Job: carry the electronics in a running humanoid's torso and brace the two side plates. Datum: hip axis and middle plane; x forward, z up.

- Side plates: inner faces at y = ±88, drilled for M4 at x = -54, z = 400, 490 and 570.
- Units stand on a front face at x = -50. Two computers, 80 × 110 mm, at y = ±43, z = 541, M3 threads 60 × 90 mm apart. Two sensor boxes at y = ±54, z = 620, threads 32 mm apart.
- Power board on 8 mm standoffs, centred at z = 434: M3 at y = 0 and ±75, 37 mm above and below centre.
- A 50 mm fan behind each computer, holes 40 mm apart.
- The battery slides in from behind, top at z = 372. A connector block on its rear end reaches z = 386 between y = -30 and 0. The pack must not go in back to front.

The units weigh about 1.5 kg and see 3 g, so 45 N. Twenty a year.

The load is small; the threads decide the thickness. M4 screws enter the two side edges, and 8 mm plate leaves 2 mm of metal on each side of them. That thickness is needed only there, so I mill the field between the edges down to 5 mm from behind and keep a 10 mm wide rail on each side for the 9 mm deep holes.

6061 plate is strong enough here, and milling needs no tooling for 20 pieces. The fans screw to the thinned back over 46 mm bores, straight behind the computers. Windows take out weight between the fixings, and three 12 mm holes pass cables.

A lug at y = 5 to 25 reaches down to z = 375. It clears the pack's top by 3 mm. A reversed pack brings its connector block to y = 0 to 30 at the leading end, where it strikes the lug.

CAD program (build123d, mm):

```python
"""Cage panel."""

import math
from dataclasses import dataclass
from build123d import *

X, Y, Z = Vector(1, 0, 0), Vector(0, 1, 0), Vector(0, 0, 1)


def at(origin, z=Z, x=None):
    """A place with its axis along z."""
    return Plane(origin=origin, x_dir=x, z_dir=z).location


@dataclass(eq=False)
class Screws:
    """A set of like screws. Places lie on the joint face and point to the head; grip is what lies under the head."""
    d: float
    length: float
    grip: float
    places: list
    sunk: float = 0
    standard: str = "ISO4762"


LEFT, RIGHT = 1, -1
PITCH = {2.5: 0.45, 3: 0.5, 4: 0.7, 5: 0.8, 6: 1.0, 8: 1.25, 10: 1.5}
CLEARANCE = {2.5: 2.9, 3: 3.4, 4: 4.5, 5: 5.5, 6: 6.6, 8: 8.4}
COUNTERBORE = {3: 6.2, 4: 8, 5: 9.5, 6: 11}
BOARD = 1.6
DECK_Z = (210, 222)
CAGE_Y = (88, 96)
PANEL_X = (-58, -50)
PANEL_Z = (390, 640)
PANEL_SCREWS = Screws(4, 14, 8, [at((sum(PANEL_X) / 2, CAGE_Y[0], z), Y) for z in (400, 490, 570)])
BATTERY = (120, 140, 150)
BATTERY_TOP = DECK_Z[1] + BATTERY[2]
BATTERY_KEY = (5, 25, BATTERY_TOP + 3)  # a lug of the panel, which the socket's block strikes if the pack is back to front
POWER_STANDOFF = 8
POWER_PLACE = at((PANEL_X[1] + POWER_STANDOFF, 0, 434), X, Y)
POWER_HOLES = [(x, y) for x in (-75, 0, 75) for y in (-37, 37)]
POWER_SCREWS = Screws(3, 6, BOARD, [POWER_PLACE * Pos(x, y) for x, y in POWER_HOLES])
PANEL_WINDOWS = [(0, 541, 22, 76), *((way * y, z, wide, high) for way in (1, -1) for y, z, wide, high in ((38, 434, 64, 64), (43, 502, 46, 22), (43, 586, 46, 36)))]
FAN = (50, 50, 10)
FAN_BORE = 46
COMPUTER_PLACES = [at((PANEL_X[1], y, 541), X, Y) for y in (-43, 43)]
COMPUTER_HOLES = [(x, y) for x in (-30, 30) for y in (-45, 45)]
FAN_HOLES = [(x, y) for x in (-20, 20) for y in (-20, 20)]
PANEL_THICK, PANEL_FIELD = 5, 78  # it is milled down from behind, between two rails for the side screws
FAN_PLACES = [p * at((0, 0, -PANEL_THICK), -Z, X) for p in COMPUTER_PLACES]
FAN_SCREWS = Screws(3, 14, FAN[2], [p * Pos(x, y) for p in FAN_PLACES for x, y in FAN_HOLES])
SENSOR_HOLES = [(-16, 0), (16, 0)]
SENSOR_PLACES = [at((PANEL_X[1], y, 620), X, Y) for y in (-54, 54)]
UNIT_SCREWS = Screws(3, 12, PANEL_THICK, [p * at((x, y, 0), -Z) for places, holes in ((COMPUTER_PLACES, COMPUTER_HOLES), (SENSOR_PLACES, SENSOR_HOLES))
                                          for p in places for x, y in holes])
PANEL_CABLE_HOLES = [(-35, 480, 6), (35, 480, 6), (0, 608, 6)]


def rounded(corners):
    """A face from corners (u, v, radius)."""
    points, edges, ends = [Vector(u, v) for u, v, _ in corners], [], []
    for k, (point, (_, _, radius)) in enumerate(zip(points, corners)):
        back, on = (points[k - 1] - point).normalized(), (points[(k + 1) % len(points)] - point).normalized()
        half = math.radians(back.get_angle(on)) / 2
        ends.append((point + back * (radius / math.tan(half)), point + on * (radius / math.tan(half))))
        if radius:
            crown = point + (back + on).normalized() * (radius / math.sin(half) - radius)
            edges.append(Edge.make_three_point_arc(ends[-1][0], crown, ends[-1][1]))
    edges += [Edge.make_line(ends[k - 1][1], ends[k][0]) for k in range(len(ends)) if (ends[k - 1][1] - ends[k][0]).length > 1e-6]
    return Face(Wire(edges))


def disc(u, v, radius):
    return Face(Wire.make_circle(radius, Plane((u, v, 0))))


def span(u0, u1, v0, v1, radius=0):
    return rounded([(u0, v0, radius), (u1, v0, radius), (u1, v1, radius), (u0, v1, radius)])


def window(u, v, wide, high, radius=6):
    return span(u - wide / 2, u + wide / 2, v - high / 2, v + high / 2, min(radius, wide / 2, high / 2))


def pad(axis, face, start, end, mode=Mode.ADD):
    """Extrudes a sketch between two stations of an axis. Sketches are (y, z) along x, (x, z) along y and (x, y) along z."""
    plane, way = {"x": (Plane.YZ, X), "y": (Plane.XZ, Y), "z": (Plane.XY, Z)}[axis]
    extrude(face.moved(Pos(way * min(start, end)) * plane.location), abs(end - start), dir=way, mode=mode)


def pocket(axis, face, start, end):
    pad(axis, face, start, end, Mode.SUBTRACT)


def plug(places, d, start, end, mode=Mode.ADD):
    """A cylinder between two stations of each place's axis."""
    with Locations(*[p * Pos(0, 0, (start + end) / 2) for p in places]):
        Cylinder(d / 2, abs(end - start), mode=mode)


def holes(places, d, start, end):
    plug(places, d, start, end, Mode.SUBTRACT)


def clearance_holes(screws, frames=(Pos(),)):
    places = [f * p for f in frames for p in screws.places]
    holes(places, CLEARANCE[screws.d], 0, screws.grip)
    if screws.sunk:
        holes(places, COUNTERBORE[screws.d], screws.grip, screws.grip + screws.sunk)


def tapped_holes(screws, frames=(Pos(),), through=None):
    depth = through or math.ceil(screws.length - screws.grip + 3.5 * PITCH[screws.d])
    holes([f * p for f in frames for p in screws.places], screws.d, -depth, 0)


def sided(place, side):
    """A place of the left side, taken over to either side."""
    plane = Plane(place)
    return at(*(Vector(v.X, side * v.Y, v.Z) for v in (plane.origin, plane.z_dir, plane.x_dir)))


def on_sides(screws, sides=(LEFT, RIGHT)):
    return Screws(screws.d, screws.length, screws.grip, [sided(p, s) for s in sides for p in screws.places], screws.sunk, screws.standard)


with BuildPart() as panel:
    (low, high), (near, far, tip) = PANEL_Z, BATTERY_KEY
    pad("x", rounded([(-CAGE_Y[0], high, 0), (-CAGE_Y[0], low, 0), (near, low, 9), (near, tip, 2), (far, tip, 2), (far, low, 9),
                      (CAGE_Y[0], low, 0), (CAGE_Y[0], high, 0)]), *PANEL_X)
    pocket("x", span(-PANEL_FIELD, PANEL_FIELD, tip, high), PANEL_X[0], PANEL_X[1] - PANEL_THICK)
    for size in PANEL_WINDOWS:
        pocket("x", window(*size, 10), *PANEL_X)
    for hole in PANEL_CABLE_HOLES:
        pocket("x", disc(*hole), *PANEL_X)
    holes(COMPUTER_PLACES, FAN_BORE, -PANEL_THICK, 0)
    holes(POWER_SCREWS.places, POWER_SCREWS.d, -POWER_STANDOFF - PANEL_THICK, 0)
    clearance_holes(UNIT_SCREWS)
    tapped_holes(FAN_SCREWS, through=PANEL_THICK)
    tapped_holes(on_sides(PANEL_SCREWS))

result = panel.part
```
